This is the rear connector plate of a desktop instrument, 40 a year. It closes a 77 x 37 mm opening with 2.5 mm corners in the plastic shell, and it lies against the edge of an aluminium plate that has two M3 threads.

Measure from the centre of the opening. The threads are at (±32, 14), halfway up the plate's 12 mm thick edge, so its underside is 8 mm above the centre. The sockets sit on a board right behind, so the plugs themselves must pass through. Their bodies are: network plug with latch, up to 16 x 16 mm, centred at (-22, -6); 48 V plug, 10.2 x 15 mm, at (2, -4); stop-circuit plug, 7.8 x 11.1 mm, at (22, -6). The board takes the plugging forces, so the panel sees only fingers and stray knocks. It is visible, indoors.

A flat plate with three windows and two holes is a laser job. It is cut from 1.52 mm 5052 sheet, openings first so that the blank stays put, and then painted.

At 76 x 36 mm it leaves 0.5 mm all round in the shell's opening. The windows are 18 x 18, 13 x 18 and 10 x 14 mm, which gives every plug at least 1 mm a side to take up the board's position and the paint. The lowest window still leaves 3 mm of metal under it.

Two 3.4 mm holes at (±32, 14) suit the M3 screws. Both lie near the top edge, where the plate behind is, so the lower 26 mm are unsupported. That is acceptable because the plugs push on the board and not on the panel.

The model, in CadQuery:

```python
"""Connector panel."""

import cadquery as cq

METRIC = {2.5: (0.45, 2.9, 4.5, 2, 4.7, 1.5), 3: (0.5, 3.4, 5.5, 2.5, 5.7, 2), 4: (0.7, 4.5, 7, 3, 7.6, 2.5), 5: (0.8, 5.5, 8.5, 4, 9.5, 3), 6: (1, 6.6, 10, 5, 10.5, 4), 8: (1.25, 9, 13, 6, 14, 5)}
PLATE_Z, PLATE_T = 34, 12
PANEL_W, PANEL_H, PANEL_T, PANEL_Z, PANEL_SCREW = 76, 36, 1.52, 26, 32
PANEL_HOLES = [(s * PANEL_SCREW, PLATE_Z + PLATE_T / 2 - PANEL_Z) for s in (1, -1)]
PORTS = [(-22, -6, 18, 18), (2, -4, 13, 18), (22, -6, 10, 14)]  # x, y, wide, high

panel = (
    cq.Workplane("XY")
    .rect(PANEL_W, PANEL_H)
    .extrude(PANEL_T)
    .edges("|Z")
    .fillet(2)
)
for x, y, wide, high in PORTS:
    port = (
        cq.Workplane("XY")
        .center(x, y)
        .rect(wide, high)
        .extrude(PANEL_T)
        .edges("|Z")
        .fillet(0.8)
    )
    panel = panel.cut(port)

result = (
    panel.faces(">Z")
    .workplane(origin=(0, 0, PANEL_T))
    .pushPoints(PANEL_HOLES)
    .hole(METRIC[3][1])
)
```
